- Central body of a six-rotor crop drone; arms, legs, hopper, battery and electronics all mount on it.
- Datum: centre of its underside, y forward, z up, in mm.
- Side-arm hinges: x ±170, y 216, z 33 and x ±160, y -256.5, z 89. Two 14 mm metal bars join each left-right pair, at y 235, z 16 and 50, and at y -281.5, z 72 and 106.
- Nose and tail hinges: y ±375, z 61.
- Full thrust brings up to 144 N m to a side hinge and 103 N m to an end hinge.
- A hopper of 244 x 242 passes down through it, y -62 to 180, with 30 kg.
- A battery of 224 x 133, y -206 to -73, 8.5 kg, hangs by a shoulder at z 66.
- Four leg sockets bolt underneath near x ±145, y 126 and -168.
- Flat 2 mm plates can close its sides at z 66.
- Fertiliser, hosing. 2,000 a year.

Two deep wells, hinge seats, ducts and dozens of screw points in one piece call for a moulding, and 2,000 a year carries the tool. PA6-GF30 gives stiffness and stands fertiliser.

The wells are 251 mm wide at deck level. That leaves 44.5 mm on each side of the hopper and 34.5 mm at the battery's rear for hollow beams, which take the arms' bending lengthwise. Rebates 2 mm deep take the plates that close them. The outer wall is 4.2 mm at the floor and thins upward with the core's draft; the floor is 3.5 mm and the ribs are about 3 mm. Loaded inside corners have a 1.5 mm radius.

Nylon would creep in a bolted joint, so the bars pass through 14.3 mm holes and meet the hinges directly. Ribs in the wells locate the hopper, which tapers downward, with 0.5 mm of play at its sides and front and 0.8 at its rear, and the battery with 0.3, and ledges carry the battery's shoulder. Each bay of the floor has a 3 mm drain, and the louvres are blind to keep spray out.

The model, in CadQuery:

```python
"""Body frame. Heights here are from the ground: the underside, which is the brief's datum, lies at z 624."""

import math
import cadquery as cq

SIDES = (1, -1)
UP, DOWN, LEFT, AFT = (cq.Vector(*v) for v in ((0, 0, 1), (0, 0, -1), (-1, 0, 0), (0, -1, 0)))
DRAFT, FINE_DRAFT, SHUT_OFF = 1, 0.6, 3.5  # the last on edges where a mould's halves shut on each other
CORNER_R, ROOT_R = 1.5, 0.8  # inside corners of mouldings: between walls, and at the roots of ribs
CLEAR = {3: 3.4, 3.5: 3.9, 4: 4.5, 5: 5.5}  # clearance holes by screw size
PILOT = 2.8
SMALL_PILOT = 2.3
BELLY, KNEE, BROW, CREST = 624, 655, 716, 780  # heights at which the outline changes
DECK, REAR_DECK = 690, 744
RAMP_Y, RAMP = 250, 0.53  # the rim climbs from here to the nose
STEP_Y = -183  # the rim has stepped up to the rear deck
STEP_FOOT = STEP_Y + (REAR_DECK - DECK) * math.tan(math.radians(SHUT_OFF))
FRONT_SIDE, REAR_SIDE, END_WALL = 170, 160, 375
FRAME_WALL, FRAME_FLOOR, FRAME_RIB = 4.2, 3.5, 3
FLOOR = BELLY + FRAME_FLOOR
FLANK = [(FRONT_SIDE, 252), (FRONT_SIDE, -54), (REAR_SIDE, -156)]  # the slant is long because each side beam carries 145 N m at full thrust
FRAME_PLAN = {  # right half, nose to tail
    BELLY: [(40, END_WALL), (122, 348), *FLANK, (REAR_SIDE, -255), (62, -290), (50, -335)],
    KNEE: [(40, END_WALL), (124, 354), *FLANK, (REAR_SIDE, -299), (62, -346), (54, -END_WALL)],
    BROW: [(40, END_WALL), (129, 367), *FLANK, (REAR_SIDE, -300), (62, -348), (56, -END_WALL)],
    CREST: [(3, 406), (131, 372), *FLANK, (REAR_SIDE, -301), (62, -350), (58, -END_WALL)],
}
WELL_HALF, WELL_WALL, WELL_R = 125.5, 3.2, 6
WELLS = [(-65, 186), (-212.5, -69)]  # hopper, battery
LEDGE_Y, GUIDE_X, GUIDE_PLAY = (-95, -165), 90, 0.3  # ribs that carry and guide the battery
HOPPER_GUIDE_X, HOPPER_GUIDE_Y, HOPPER_GUIDE_TOP, HOPPER_PLAY = 78, (-5, 135), 687, 0.2  # ribs that locate the hopper
STAY_X, STAY_Z, STAY_SLOT = 55, 636, 10.6  # two thumb screws hold the hopper down, and the battery keeps them in
DRAIN_D, DRAINS = 3, [(0, 322), (100, 305), (100, 215), (140, -40), (142, -104), (100, -235), (28.5, -312), (0, -320)]  # one in each bay of the floor
GUSSET_X, GUSSET_Y, GUSSET_TOP = 22.5, 246, 728  # ribs behind the hinge seats
WEB_Z = 652  # webs in the side beams at both ends of the slant; the leads pass over them
BULKHEAD_Y, BULKHEAD_TOP = (287.5, -306.5), 678  # these take the end arms' moment out to the sides
LOUVRES, LOUVRE_X, LOUVRE_PITCH, LOUVRE = 4, 62, 11, [(9, -4), (2, -4), (-10, 26), (-3, 26)]
PORT_D = 25
CAP_T = 2
CAP_PLAY = 0.15
CAP_LAP = 1.4
CAP_BOSS = 6.4
CAP_INNER_SCREWS, CAP_OUTER_SCREWS = (170, 100, 35, -25, -85, -142), (178, 92, 40, -20, -75, -122)
TRAY_Z = 730
TRAY_SCREWS = [(108, 274), (36, 342)]
TIE_POST = (40, -320, 732)
# power boards: place, holes
NOSE_BOARD = ((0, 238, 652), [(78, 39), (78, -39), (0, -22), (0, 39)])  # lies between the front spars
TAIL_BOARD = ((0, -269, 652), [(78, 28), (78, -8), (0, -10)])
SOCKET_Y = -224
SOCKET_Z = 735
SOCKET_EAR = 60
GROMMET_LIP = 1.5
RADAR_PORT, SPREADER_PORT, CAMERA_PORT, RADIO_PORT = (140, -124), (140, 82), (0, 345), (0, 297)  # in the belly
SKIRT_Z = 737
BUTT = 14
BOLT_Z = 17
BOLT_EDGE = (17, 15)
END_BOLTS = [(y, 13 * s) for y in (22, -21) for s in SIDES]
SPIGOT_D = 9
FRONT = dict(wall=FRONT_SIDE, y=216, z=657, way=1, reach=55, sweep=19, fore=36, aft=-78)
REAR = dict(wall=REAR_SIDE, y=-256.5, z=713, way=-1, reach=44, sweep=14, fore=42, aft=-74)
SPAR_D = 14
END_Z = 685
LEG_Y = (126, -168)
HIP_BOLTS = [(138, 0), (149, 24), (149, -24)]
# clips: wall, y, heights of the screws from the belly
HIGH_CLIP = (FRONT_SIDE, LEG_Y[0], (10, 27))
LOW_CLIP = (REAR_SIDE, LEG_Y[1], (10, 56))
HOPPER_FLOOR = 294
FUNNEL = [(HOPPER_FLOOR, 88, -36, 95), (343, 120, -56, 108), (612, 121, -60, 179), (720, 122, -62, 180)]  # height, half width, rear, front
PACK_WAIST = 112
PACK_Y = (-206, -73)
CAMERA_Y, CAMERA_SCREW = 358, 14
POD_SCREWS = [(76, 258), (76, 296)]


def tan(degrees):
    return math.tan(math.radians(degrees))


def oblong(x0, x1, y0, y1):
    return [(x0, y0), (x1, y0), (x1, y1), (x0, y1)]


def both_sides(half):
    """The whole outline, or all the places, from those on the right."""
    return [*half, *((-x, y) for x, y in reversed(half) if x)]


def inset(points, by):
    """The outline with each side moved inward."""
    corners = [cq.Vector(x, y, 0) for x, y in points]
    sides = list(zip(corners, corners[1:] + corners[:1]))
    hand = math.copysign(1, sum(a.cross(b).z for a, b in sides))
    inward = [UP.cross(b - a).normalized() * hand for a, b in sides]
    moved = [p + (m + n) * (by / (1 + m.dot(n))) for p, m, n in zip(corners, inward[-1:] + inward, inward)]
    return [(p.x, p.y) for p in moved]


def outline(points, z, r=0):
    """A closed outline at a height, with its corners rounded."""
    wire = cq.Wire.makePolygon([cq.Vector(x, y, z) for x, y in points], close=True)
    if r > 0:
        face = cq.Face.makeFromWires(wire)
        wire = face.fillet2D(r, face.Vertices()).outerWire()
    return wire


def slab(points, z0, z1, on="XY"):
    """A straight extrusion."""
    return cq.Workplane(on).workplane(offset=z0).polyline(points).close().extrude(z1 - z0)


def true_plane(side):
    """A side of a loft, as a true plane if it is flat."""
    if side.geomType() == "PLANE":
        return side
    corners, normal = [vertex.Center() for vertex in side.Vertices()], side.normalAt().normalized()
    spots = corners + [edge.positionAt(0.5) for edge in side.Edges()]
    if any(abs((spot - corners[0]).dot(normal)) > 1e-6 for spot in spots):
        return side
    centre = side.Center()
    x = corners[0] - centre
    y = normal.cross(x)
    corners.sort(key=lambda p: math.atan2((p - centre).dot(y), (p - centre).dot(x)))
    return cq.Face.makeFromWires(cq.Wire.makePolygon(corners, close=True))


def ruled(outlines):
    """A straight loft, with true planes for those of its sides that are flat."""
    sides = cq.Solid.makeLoft(outlines, True).Faces()
    return cq.Solid.makeSolid(cq.Shell.makeShell([true_plane(side) for side in sides]))


def drafted(points, z0, z1, r=0, draft=DRAFT, planes=False):
    """An extrusion that narrows from z0 to z1; with planes, its flat sides are true planes, on which fillets come out as cylinders."""
    ends = [outline(points, z0, r), outline(inset(points, abs(z1 - z0) * tan(draft)), z1, r)]
    return ruled(ends) if planes else cq.Solid.makeLoft(ends, True)


def peg(at, along, d, length, draft=0):
    """A round solid, d across where it starts, that narrows by its draft."""
    if draft:
        return cq.Solid.makeCone(d / 2, d / 2 - length * tan(draft), length, cq.Vector(*at), along)
    return cq.Solid.makeCylinder(d / 2, length, cq.Vector(*at), along)


def taper(foot, top):
    """A rib between two oblongs, each (x0, x1, y0, y1, z)."""
    return ruled([outline(oblong(*end[:4]), end[4]) for end in (foot, top)])


def group(solids):
    return cq.Workplane().newObject(solids)


def inside_corners(part, least=40):
    """The edges at which two faces close on each other by more than an angle."""
    met, corners = {}, []
    for face in part.Faces():
        for edge in face.Edges():
            other = met.setdefault(edge.hashCode(), face)
            if other is face:
                continue
            spot = edge.positionAt(0.5)
            near, far = sorted((face, other), key=lambda side: side.geomType() != "PLANE")
            n, m = near.normalAt(spot).normalized(), far.normalAt(spot).normalized()
            if least < math.degrees(n.getAngle(m)) < 179:
                # at an inside corner each face runs the way the other one looks
                ahead = spot + (m - n * n.dot(m)).normalized() * 0.02
                if near.distance(cq.Vertex.makeVertex(*ahead.toTuple())) < 0.01:
                    corners.append(edge)
    return corners


def level(edges, z):
    """Those of the edges that lie flat at this height."""
    return [edge for edge in edges if all(abs(edge.positionAt(t).z - z) < 0.01 for t in (0, 0.5, 1))]


def wall_at(z):
    """The frame's outer wall thins upward by the draft of its inside."""
    return FRAME_WALL - (z - FLOOR) * tan(FINE_DRAFT)


def rim_line():
    """The frame's upper edge from the side, nose to tail."""
    return [(470, DECK + (470 - RAMP_Y) * RAMP), (RAMP_Y, DECK), (STEP_FOOT, DECK), (STEP_Y, REAR_DECK), (-470, REAR_DECK)]


def bracket_bolts(corner):
    return [(y, BOLT_Z * s) for y in (corner["fore"] - BOLT_EDGE[0], corner["aft"] + BOLT_EDGE[1]) for s in SIDES]


def port_y(corner):
    """Where an arm's leads pass the frame's side."""
    return corner["y"] - corner["way"] * (corner["reach"] - BUTT) * tan(corner["sweep"])


def wall_pins():
    """The bolt holes and cable ways in the frame's outer wall, as solids."""
    holes = []
    for s in SIDES:
        for corner in (FRONT, REAR):
            x = s * corner["wall"]
            holes += [((x, corner["y"] + corner["way"] * y, corner["z"] + z), LEFT * s, SPAR_D + 0.3 if y > 0 else CLEAR[5]) for y, z in bracket_bolts(corner)]
            holes.append(((x, port_y(corner), corner["z"]), LEFT * s, PORT_D))
        holes += [((s * wall, y, BELLY + z), LEFT * s, CLEAR[4]) for wall, y, heights in (HIGH_CLIP, LOW_CLIP) for z in heights]
        holes += [((x, s * END_WALL, END_Z + z), AFT * s, SPIGOT_D + 0.2) for z, x in END_BOLTS]
        holes.append(((0, s * END_WALL, END_Z), AFT * s, PORT_D))
    return [peg(at, way, d, FRAME_WALL + 0.5, DRAFT if d > 10 else 0) for at, way, d in holes]


def frame_hull(share=0.0, floor=0.0):
    """The frame's outline, a share of the wall further in."""
    lifts = {BELLY: floor, KNEE: floor / FRAME_FLOOR}
    heights = [z + lifts.get(z, 0) for z in FRAME_PLAN]
    return ruled([outline(inset(both_sides(half), wall_at(z) * share), z) for z, half in zip(heights, FRAME_PLAN.values())])


def well(y0, y1, grown=0):
    flare = (DECK - BELLY + 1) * tan(FINE_DRAFT)
    return drafted(inset(oblong(-WELL_HALF, WELL_HALF, y0, y1), -grown - flare), BELLY - 1, CREST + 1, WELL_R + grown, draft=FINE_DRAFT, planes=True)


def frame_room():
    """The inside of the frame, round its two wells."""
    room = cq.Workplane(obj=frame_hull(1.0, FRAME_FLOOR))
    for y0, y1 in WELLS:
        room = room.cut(well(y0, y1, WELL_WALL))
    return room


def frame_ribs():
    t, side = FRAME_RIB / 2, FRONT_SIDE - 2
    ribs = cq.Workplane()
    for s in SIDES:
        ribs = ribs.union(taper((s * (side - 76), s * side, GUSSET_Y - t - 0.3, GUSSET_Y + t + 0.3, FLOOR - 1), (s * (side - 10), s * side, GUSSET_Y - t + 0.4, GUSSET_Y + t - 0.4, DECK - 4)))
        for x, y in FLANK[1:]:
            web = cq.Workplane(obj=drafted(oblong(s * (WELL_HALF + 2), s * x, y - t - 0.3, y + t + 0.3), FLOOR - 1, DECK - 4, draft=FINE_DRAFT, planes=True))
            ribs = ribs.union(web.cut(slab([(0, WEB_Z), (s * (x - 22), WEB_Z), (s * (x - 6), DECK), (0, DECK)], -y - 5, -y + 5, on="XZ")))
    for end, y in zip(SIDES, BULKHEAD_Y):
        ribs = ribs.union(drafted(oblong(-side, side, y - t - 0.3, y + t + 0.3), FLOOR - 1, BULKHEAD_TOP, draft=FINE_DRAFT, planes=True))
        profile = [(y, BELLY), (y, BULKHEAD_TOP), (y + end * 4, BULKHEAD_TOP), (end * (END_WALL - 14), GUSSET_TOP), (end * 400, GUSSET_TOP), (end * 400, BELLY)]
        gussets = cq.Workplane()
        for x in (GUSSET_X, -GUSSET_X):
            gussets = gussets.union(drafted(oblong(x - t - 0.7, x + t + 0.7, y - end * 2, end * 400), FLOOR - 1, GUSSET_TOP, draft=FINE_DRAFT, planes=True))
        ribs = ribs.union(gussets.intersect(slab(profile, -50, 50, on="YZ")))
    return ribs.intersect(frame_hull(0.6, FRAME_FLOOR * 0.6))


def well_ribs():
    """Ledges that carry the battery, and guides that lead its plug onto the socket, each as its top and its foot."""
    t, ribs = FRAME_RIB / 2, []
    for s in SIDES:
        x, root = s * GUIDE_X, s * (WELL_HALF + 1.2)
        ribs += [((s * (PACK_WAIST + GUIDE_PLAY), root, y - t - 0.5, y + t + 0.5, DECK), (s * (WELL_HALF - 2), root, y - t + 0.2, y + t - 0.2, BELLY + 6)) for y in LEDGE_Y]
        for out, pack, wall, top in zip((-1, 1), PACK_Y, WELLS[1], (SKIRT_Z - 1, DECK)):
            ribs.append(((x - t - 0.5, x + t + 0.5, pack + out * GUIDE_PLAY, wall + out * 1.2, top), (x - t + 0.7, x + t - 0.7, wall - out, wall + out * 1.2, BELLY + 6)))
    return ribs


def hopper_guides():
    """Two ribs on each side of the hopper's well, each as its top and its foot."""
    (_, half, *ends), wide, slim, ribs = FUNNEL[-1], FRAME_RIB / 2 + 0.5, FRAME_RIB / 2 - 0.7, []
    for s in SIDES:
        x, root = s * HOPPER_GUIDE_X, s * (WELL_HALF + 1.2)
        ribs += [((s * (half + HOPPER_PLAY), root, y - wide, y + wide, HOPPER_GUIDE_TOP), (s * (WELL_HALF - 1), root, y - slim, y + slim, BELLY + 6)) for y in HOPPER_GUIDE_Y]
        for out, face, wall in zip((-1, 1), ends, WELLS[0]):
            ribs.append(((x - wide, x + wide, face + out * HOPPER_PLAY, wall + out * 1.2, HOPPER_GUIDE_TOP), (x - slim, x + slim, wall - out, wall + out * 1.2, BELLY + 6)))
    return ribs


def beam_cap_plan(s):
    """It laps onto both walls of its beam, and a nose covers the nook between the two wells."""
    inner, wall, rear, front = WELL_HALF + WELL_WALL - CAP_LAP, wall_at(DECK) - CAP_LAP, STEP_Y + 11, WELLS[0][1] + 4
    nook = (WELLS[0][0] + WELLS[1][1]) / 2
    plan = [(inner, rear), (inner, nook - 6), (inner - 4.5, nook), (inner, nook + 6), (inner, front), *((x - wall, y) for x, y in ((FRONT_SIDE, front), *FLANK[1:], (REAR_SIDE, rear)))]
    return [(s * x, y) for x, y in plan]


def cap_screws(s):
    (x0, y0), (x1, y1) = FLANK[1:]
    flank, off = lambda y: min(x0, x0 + (x1 - x0) * (y - y0) / (y1 - y0)), CAP_BOSS / 2 - 0.4
    return [*((s * (WELL_HALF + WELL_WALL + off), y) for y in CAP_INNER_SCREWS), *((s * (flank(y) - wall_at(DECK) - off), y) for y in CAP_OUTER_SCREWS)]


def cap_rebate(s):
    return inset(beam_cap_plan(s), -CAP_PLAY)


def frame_shell():
    """Hull, wells and ribs; the corners between them are rounded as far up as the arms' loads run."""
    shell = cq.Workplane(obj=frame_hull())
    shell = shell.cut(slab([*rim_line(), (-470, 900), (470, 900)], -250, 250, on="YZ"))
    shell = shell.cut(frame_room())
    for y0, y1 in WELLS:
        shell = shell.cut(well(y0, y1))
    shell = shell.union(frame_ribs())
    walls = [edge for edge in inside_corners(shell.val(), 60) if FLOOR + 1 <= edge.positionAt(0.5).z <= BROW and edge.Length() > 3 * FRAME_WALL]
    corners = [(edge, edge.positionAt(0.5)) for edge in walls + level(inside_corners(shell.val(), 28), FLOOR)]
    loaded = [edge for edge, middle in corners if middle.y > BULKHEAD_Y[1] or abs(middle.x) < 2 * GUSSET_X]  # the tail's cheeks carry no load
    return shell.newObject(loaded).fillet(CORNER_R)


towers = [((x, y, top), d) for places, top, d in ((TRAY_SCREWS, TRAY_Z, 15), ([TIE_POST[:2]], TIE_POST[2], 14)) for x, y in both_sides(places)]
screws = [*(top for top, _ in towers[:-2]), *((s * SOCKET_EAR, SOCKET_Y, SOCKET_Z - GROMMET_LIP) for s in SIDES)]
studs = [(x, at[1] + y, at[2]) for at, holes in (NOSE_BOARD, TAIL_BOARD) for x, y in both_sides(holes)]
cap_bosses = [(x, y, DECK - CAP_T) for s in SIDES for x, y in cap_screws(s)]
floor_holes = [*((p, CLEAR[5]) for y in LEG_Y for p in both_sides([(x, y + v) for x, v in HIP_BOLTS])), *((p, CLEAR[3]) for p in both_sides([(CAMERA_SCREW, CAMERA_Y)])),
               (RADAR_PORT, 8), (SPREADER_PORT, 8.2), (CAMERA_PORT, 12), *((p, DRAIN_D) for p in both_sides(DRAINS))]

frame = frame_shell()

# louvres, blind to keep the spray out
louvres = cq.Workplane()
for s in SIDES:
    for k in range(LOUVRES):
        louvres = louvres.union(slab([(s * (LOUVRE_X + k * LOUVRE_PITCH - x), KNEE + z) for x, z in LOUVRE], -END_WALL, 30 - END_WALL, on="XZ"))
frame = frame.cut(louvres.cut(frame_hull(0.3)))

for s in SIDES:
    frame = frame.cut(slab(cap_rebate(s), DECK - CAP_T, DECK))
    stay = oblong(s * STAY_X - STAY_SLOT / 2, s * STAY_X + STAY_SLOT / 2, WELLS[1][1] - 1, WELLS[0][0] + 1)
    frame = frame.cut(drafted(stay, STAY_Z + STAY_SLOT / 2, BELLY, draft=-DRAFT))

steps = inside_corners(frame.val())
frame = frame.union(group([*(taper(*ends) for ends in well_ribs() + hopper_guides()), *(peg((x, y, z - 7), DOWN, d, z - FLOOR - 6, -FINE_DRAFT) for (x, y, z), d in towers)]))
# the battery socket's towers lean on the well
frame = frame.union(group([drafted(oblong(x - 6, x + 6, SOCKET_Y - 6, WELLS[1][0] - 2.4), SOCKET_Z - 7, FLOOR - 1, 1.5, draft=-FINE_DRAFT, planes=True) for x in (SOCKET_EAR, -SOCKET_EAR)]))
roots = [edge for edge in inside_corners(frame.val()) if edge.Length() > 10 * FRAME_RIB and not any(edge.isSame(step) for step in steps)]
frame = frame.newObject(roots).fillet(ROOT_R)  # along the ribs and round the towers

frame = frame.union(group([
    *(peg(top, DOWN, 7.5, 8, -DRAFT) for top in screws),
    *(peg(top, DOWN, CAP_BOSS, top[2] - FLOOR + 1, -FINE_DRAFT) for top in cap_bosses),
    *(peg(top, DOWN, 6, top[2] - FLOOR + 1, -FINE_DRAFT) for top in studs),
    *(peg((x, y, FLOOR - 1), UP, 8, 9, DRAFT) for x, y in both_sides(POD_SCREWS)),
]))

# towers and bosses are cored from the belly
frame = frame.cut(group([drafted(oblong(x - 3.2, x + 3.2, SOCKET_Y - 3.2, SOCKET_Y + 7), SOCKET_Z - 12.5, BELLY - 1, 1, draft=-FINE_DRAFT) for x in (SOCKET_EAR, -SOCKET_EAR)]))
frame = frame.cut(group([peg((x, y, z - 11), DOWN, d - 5, z - BELLY - 10, -FINE_DRAFT) for (x, y, z), d in towers]))
frame = frame.cut(group([peg((x, y, z - 12), DOWN, CAP_BOSS - 3, z - BELLY - 11, -FINE_DRAFT) for x, y, z in cap_bosses]))

frame = frame.cut(group([
    *(peg(top, DOWN, PILOT, 9) for top in screws),
    *(peg(top, DOWN, SMALL_PILOT, 9) for top in studs + cap_bosses),
    *(peg((x, y, BELLY), UP, PILOT, 9) for x, y in both_sides(POD_SCREWS)),
    *(peg((x, y, BELLY), UP, d, FRAME_FLOOR + 0.1) for (x, y), d in floor_holes),
    *wall_pins(),
]))
frame = frame.cut(drafted(oblong(-17, 17, RADIO_PORT[1] - 5, RADIO_PORT[1] + 5), BELLY, FLOOR + 0.1, 4))

result = frame
```
